Six transistors under a robot joint's drive board must give their heat to the aluminium end plate below. A toothed brake ring turns in between.

Origin on the joint axis, at the plate's top:
- Board underside at z 16. The transistors hang 0.75 mm below it, in a row along x at y = 27, 8 mm apart and centred on x = 0. Each is 6 mm long in x and 5 mm wide in y.
- A soft insulating pad, 0.8 mm when squeezed, lies against them.
- Brake ring: radius 26.8, z 5.9 to 7.4, turning.
- Encoder hub: radius 21, z 8.2 to 13, turning.
- Plate: M3 screws come up through it at (±14, 30.5) and stand 6.3 mm proud.

Heat is about 0.3 W per transistor in use. Make 12,000 a year.

The transistors reach in to y = 24.5, over the brake ring's teeth, so a plain block under them would foul the ring. The section is an L upside down. Its foot stands at y 27.5 to 33.5, 0.7 mm outside the teeth, and its nose reaches in to y 23.5 at z 9, 1.6 mm above them and 2.5 mm clear of the encoder hub.

The same section runs the whole length, which makes it an extrusion in 6063-T6, sawn to 50 mm to cover the row of 46 mm. Only two M3 holes, 8 mm deep, are added.

The top lies at 16 − 0.75 − 0.8 = 14.45 mm, so the pad is squeezed by the right amount when the board goes on. The metal adds little resistance: about 12 mm of height through 50 × 6 mm is 0.2 K/W. The pad itself takes about 1.5 K/W, so a thicker foot would gain little.

The part in CadQuery (millimetres):

```python
"""Heat bridge. With its gap pad, 2.5 K/W from the transistors, and the board's planes over them, to the end plate."""

import cadquery as cq

STANDOFF = 16
TRANSISTOR = (6, 5, 0.75)
GAP_PAD = dict(free=1, fitted=0.8)
BRIDGE = dict(length=50, nose=23.5, foot=27.5, back=33.5, under=9, fillet=0.5, screw_x=14, screw=(3, 12), thread=8, well=(6, 3.3))
BRIDGE["height"] = STANDOFF - TRANSISTOR[2] - GAP_PAD["fitted"]


def bridge_screws():
    y = (BRIDGE["foot"] + BRIDGE["back"]) / 2
    return [(x, y) for x in (BRIDGE["screw_x"], -BRIDGE["screw_x"])]


def bridge_section():
    b = BRIDGE
    return [(b["foot"], 0), (b["back"], 0), (b["back"], b["height"]), (b["nose"], b["height"]), (b["nose"], b["under"]),
            (b["foot"], b["under"])]


piece = (
    cq.Workplane("YZ")
    .polyline(bridge_section())
    .close()
    .extrude(BRIDGE["length"] / 2, both=True)
    .edges("|X")
    .fillet(BRIDGE["fillet"])
)
screws = cq.Workplane("XY").pushPoints(bridge_screws()).circle(BRIDGE["screw"][0] / 2).extrude(BRIDGE["thread"])

result = piece.cut(screws)
```
